The elevation drive of our telescope measures its angle at the back, about 180 mm from the flange that turns with the telescope. This part links the two, through the middle of the motor and reducer.

Heights are from the reducer's mounting seat, positive toward the telescope:
- Aluminium output flange: 42 mm bore from 32 to 43, opening to 49 mm up to its face at 46.
- Reducer input, spinning at up to 53 rpm: 46 mm bore, from −54 to 31.
- Steel ball bearing, 40 × 52 × 7 mm, from −146 to −139. A spring pushes it toward the telescope with 35 N.
- Encoder ring, 40 mm bore, from −169 to −151, gripped by set screws.

Keep a 30 mm way clear for spare cables. The drive sees vacuum and −20 to +50 °C, and is assembled at 20 °C. Only bearing friction loads the part. One a year.

It must turn exactly with the flange and keep its bearing tight when cold. An aluminium journal would shrink 0.018 mm more than the steel ring at −20 °C, which is more than the 0.01 mm of grip. Titanium grade 2 shrinks slightly less than steel, so the ring stays tight.

I turn it in one piece, 216 mm long, with a 34 mm bore. The flange end is 42.06 mm across for a press fit, 11 mm long. At 50 °C the aluminium flange has grown about 0.02 mm away from it, which leaves 0.04 mm of grip. A 48 mm head, 3 mm thick, stops it in the flange's recess.

The middle is 41.8 mm across, 2.1 mm clear of the spinning input all round. It ends in a 0.9 mm shoulder that takes the bearing's spring load. The journal is 40.01 mm. The tail drops to 39.96 mm, so the encoder ring slides on.

The model, in OpenSCAD:

```openscad
// Cable tube.

$fn = 96;

SLIP = 0.04;
JOURNAL = 0.01;
TAIL_BEARING = [40, 52, 7];  // 6808
TAIL_BEARING_Z = -146;
ENCODER_Z = -151;
FLANGE_Z = 42;
OUTPUT_PILOT_H = 4;
CABLE_TUBE_D = 42;
CABLE_TUBE_BORE = 34;
CABLE_TUBE_HEAD = 48;
CABLE_TUBE_END = -170;
CABLE_TUBE_PRESS = 0.06;
UNIT_40_OUTPUT = [118, 30];  // diameter, height of its face

top = FLANGE_Z + OUTPUT_PILOT_H;
head = FLANGE_Z + 1;
grip = CABLE_TUBE_D + CABLE_TUBE_PRESS;
face = UNIT_40_OUTPUT[1];
journal = TAIL_BEARING[0] + JOURNAL;
tail = TAIL_BEARING[0] - SLIP;
end = CABLE_TUBE_END;
encoder = ENCODER_Z;
shoulder = TAIL_BEARING_Z + TAIL_BEARING[2];

bore_end_chamfer = 1.5;
tail_chamfer = 0.5;
bore_top_chamfer = 2;

module tube() {
    rotate_extrude()
        polygon([
            [CABLE_TUBE_BORE / 2, end + bore_end_chamfer],
            [CABLE_TUBE_BORE / 2 + bore_end_chamfer, end],
            [tail / 2 - tail_chamfer, end],
            [tail / 2, end + tail_chamfer],
            [tail / 2, encoder],
            [journal / 2, encoder + 1],
            [journal / 2, shoulder],
            [(CABLE_TUBE_D - 0.2) / 2, shoulder],
            [(CABLE_TUBE_D - 0.2) / 2, face],
            [grip / 2, face + 2],
            [grip / 2, head],
            [CABLE_TUBE_HEAD / 2, head],
            [CABLE_TUBE_HEAD / 2, top],
            [CABLE_TUBE_BORE / 2 + bore_top_chamfer, top],
            [CABLE_TUBE_BORE / 2, top - bore_top_chamfer]
        ]);
}

tube();
```
